- Needed: 400 nuts a year to close a 1/4 in metal face seal on a gas manifold in a heated box, up to 200 °C.
- The nut turns and slides on a welded gland: neck 9.53, collar 12.65, the collar's back 4.8 mm behind the sealing bead. It pulls on that back face.
- The bead stands 28 mm from the manifold block. Slid back against the block, the nut must leave the bead free for a new gasket.
- The customer's male gland has a 12.2 mm nose and a 9/16-18 UNF thread that starts 4.8 mm behind its own bead. It is stainless too.
- By the fitting's standard the nut's mouth lies 12.7 mm beyond the bead, and a 3/4 in spanner fits.
- A helium sniffer must reach the gasket with the joint tight.
- The nut touches no process gas. The joint is opened and closed repeatedly.

Stainless threads gall on each other, the more so after time at 200 °C. The nut is therefore turned from 316 hexagon bar and its thread silver plated.

Its length adds up from the joint: 12.7 from mouth to bead, 4.8 to the collar's back, and a 3.1 mm back wall that takes the pull, together 20.6. Pushed back to the block, it leaves the bead 7.4 mm clear.

The back bore of 9.7 slides on the 9.53 neck but holds the collar. The thread runs 10 mm in from the mouth. With the beads together the male thread starts 12.7 from the nut's back and the nut's thread at 10.6, so it cannot run out before the gasket is tight. About five turns engage.

Two 2 mm holes open on opposite sides, 9 mm from the back and 1.1 past the bead, where the gasket lies. The back end is turned round to 18.5, and the mouth is bevelled at 30°.

The part in build123d (millimetres):

```python
"""Female nut."""

from math import radians, tan
from build123d import *

BREAK = 0.3
LEAD_IN = 0.8
HEX_BEVEL = 30
UNF_D = 14.29
UNF_CORE = 12.9
NOSE_L = 4.8
NUT_AF, NUT_L, NUT_BACK_BORE, MOUTH_TO_BEAD = 19.05, 20.6, 9.7, 12.7
NUT_ROUND_D, NUT_ROUND_L, NUT_CORNERS, TEST_HOLE_D, TEST_HOLE_Z = 18.5, 3, 22.5, 2, 9
NUT_BACK = NUT_L - MOUTH_TO_BEAD - NOSE_L
NUT_TAPPED = 10
UP = (Align.CENTER, Align.CENTER, Align.MIN)


def rod(d, z0, z1, mode=Mode.ADD):
    with Locations((0, 0, z0)):
        Cylinder(d / 2, z1 - z0, align=UP, mode=mode)


def bore(d, z0, z1):
    rod(d, z0, z1, Mode.SUBTRACT)


def turned(*points, mode=Mode.ADD):
    """Revolves a half section, given as (diameter, z)."""
    with BuildSketch(Plane.XZ) as half:
        Polygon(*[(d / 2, z) for d, z in points], align=None)
    revolve(half.sketch.faces(), Axis.Z, mode=mode)


def hexagon(af, z0, z1, mode):
    with BuildSketch(Plane.XY.offset(z0)) as outline:
        RegularPolygon(af / 2, 6, major_radius=False)
    extrude(outline.sketch, z1 - z0, mode=mode)


def rims(piece, *places):
    """The circular edges at each (diameter, z)."""
    return [e for e in piece.edges().filter_by(GeomType.CIRCLE)
            if any(abs(2 * e.radius - d) + abs(e.arc_center.Z - z) < 0.001 for d, z in places)]


bevel = (NUT_CORNERS - NUT_ROUND_D) / 2 * tan(radians(HEX_BEVEL))
with BuildPart() as nut:
    turned((0, 0), (NUT_ROUND_D, 0), (NUT_ROUND_D, NUT_ROUND_L), (NUT_CORNERS, NUT_ROUND_L + bevel),
           (NUT_CORNERS, NUT_L - bevel), (NUT_ROUND_D, NUT_L), (0, NUT_L))
    chamfer(rims(nut, (NUT_ROUND_D, 0)), LEAD_IN)
    hexagon(NUT_AF, 0, NUT_L, Mode.INTERSECT)
    bore(NUT_BACK_BORE, 0, NUT_L)
    bore(UNF_CORE, NUT_BACK, NUT_L)
    bore(UNF_D, NUT_L - NUT_TAPPED, NUT_L)
    chamfer(rims(nut, (UNF_D, NUT_L)), BREAK)
    with Locations(Pos(Z=TEST_HOLE_Z) * Rot(X=90)):
        bore(TEST_HOLE_D, -NUT_AF, NUT_AF)

result = nut.part
```
